A drone's battery, 150 × 46 × 38 mm and 570 g, is strapped up against this plate, which hangs under the frame on six M3 posts. From the craft's middle, with y aft, the posts stand at (±15.25, ±15.25) and (±15.25, 105) mm; the pack is centred at y 45, and two 16 mm straps go round pack and plate at y 0 and 90. Rubber pads of 38 × 22 × 4 mm lie between pack and plate under the straps, and the posts' screw heads, 1.65 mm high, are on the same side. A hard landing pulls with 36 N in all; 1,000 a year, dry outdoor use.

Landing pulls the pack down through its two straps, so the plate is a short beam between the posts. It is routed from 1.5 mm phenolic laminate, which also insulates if the pack's sleeve wears through.

- **Width:** 40 mm, less than the pack's 46, so the straps bear on the pack's sides and hold it from shifting. It still leaves 3 mm of edge outside the screw holes.
- **Length:** 134 mm, just past the end posts and the pads.
- **Window:** 18 × 50 mm between the pads, where the plate only has to carry across; it saves mass.

The rear strap pulls with 18 N, 15 mm from the last posts. At the window's end the two 11 mm rails see about 21 MPa, a fifth of what the laminate bears. The pads stand more than 2 mm proud of the screw heads, so these do not dent the pack.

CAD program (CadQuery, mm):

```python
"""Battery plate. The straps draw the pack up against the pads under this plate."""

import cadquery as cq

PLATE_T = 1.5
M3_CLEAR = 3.2
BELT_YS = (0, 90)
SHELF_W = 40
SHELF_ENDS = (-22, 112)
SHELF_POST_Y = 105
BOARD_HOLES = 30.5


def both_sides(points):
    return [(side * x, y) for x, y in points for side in (1, -1)]


BOARD_SCREWS = both_sides([(BOARD_HOLES / 2, -BOARD_HOLES / 2), (BOARD_HOLES / 2, BOARD_HOLES / 2)])
SHELF_POSTS = BOARD_SCREWS + both_sides([(BOARD_HOLES / 2, SHELF_POST_Y)])

front, rear = SHELF_ENDS
window = (
    cq.Workplane("XY")
    .center(0, sum(BELT_YS) / 2 + 3)
    .rect(SHELF_W - 22, 50)
    .extrude(PLATE_T)
    .edges("|Z")
    .fillet(5)
)
posts = cq.Workplane("XY").pushPoints(SHELF_POSTS).circle(M3_CLEAR / 2).extrude(PLATE_T)

plate = (
    cq.Workplane("XY")
    .center(0, (front + rear) / 2)
    .rect(SHELF_W, rear - front)
    .extrude(PLATE_T)
    .edges("|Z")
    .fillet(4)
    .cut(window)
    .cut(posts)
)

result = plate
```
